- Needed: the piece that closes the open side of a folded channel, turning it into a bed beam.
- The channel is 3,200 long and 416 high outside. Its two 8 mm flanges end 142 from its outer face, and the finished beam must be 150 wide.
- Seven bulkheads and a 5 mm deck are welded to this piece's free side, so that side must be flat. Two buffer stops are welded there too, each pushed lengthwise with about 5 kN.
- An M4 earth screw goes in from the free side, 1,300 left of the middle (seen from outside the beam, through the channel) and 370 above the beam's underside.
- Yearly need: 60. Workshop air with oil.

This is a flat plate, so the questions are its thickness and how it meets the channel. There are 8 mm between the flange ends and the finished width, and 8 mm S235 fills them exactly. It also matches the channel's own wall.

I make it 408 mm high, not 416. It then covers half of each flange's thickness and leaves a 4 mm step along both edges. The long fillet welds lie in that step and don't stand proud of the beam's top and bottom.

It is laser-cut to the full 3,200 mm in one piece, with no joint for the bulkheads or stops to land on. The earth screw gets a tapped M4 hole straight through the plate: 8 mm is eleven turns of thread, so no nut has to be held inside a closed beam.

The part in build123d (millimetres):

```python
"""Front web. x = 0 is its middle, y = 0 the channel's outer face, and z = 0 lies 160 below the beam's underside."""

from build123d import *

NEAR = (0, -1, 0)
CUT = Mode.SUBTRACT
BED_L = 3200
BED_LOW = 160
BED_HIGH = 576
BEAM_W = 150
PLATE_T = 8
BED_EARTH = (-1300, 530)


def aim(at, way):
    """A place with its z along way."""
    return Plane(at, z_dir=way).location


def block(x0, x1, y0, y1, z0, z1, mode=Mode.ADD):
    with Locations(((x0 + x1) / 2, (y0 + y1) / 2, (z0 + z1) / 2)):
        Box(abs(x1 - x0), abs(y1 - y0), abs(z1 - z0), mode=mode)


def rods(points, way, d, length, mode=Mode.ADD):
    with Locations(*[aim(p, way) for p in points]):
        Cylinder(d / 2, length, align=(Align.CENTER, Align.CENTER, Align.MIN), mode=mode)


def holes(points, way, d, depth):
    rods(points, way, d, depth, CUT)


def upright(points, y, x0=0, z0=0):
    return [(x0 + x, y, z0 + z) for x, z in points]


def make_rear_web():
    with BuildPart() as web:
        block(-BED_L / 2, BED_L / 2, BEAM_W - PLATE_T, BEAM_W, BED_LOW + PLATE_T / 2, BED_HIGH - PLATE_T / 2)
    return web.part


plain = make_rear_web()
with BuildPart() as web:
    add(plain)
    holes(upright([BED_EARTH], BEAM_W), NEAR, 4, PLATE_T)

result = web.part
```
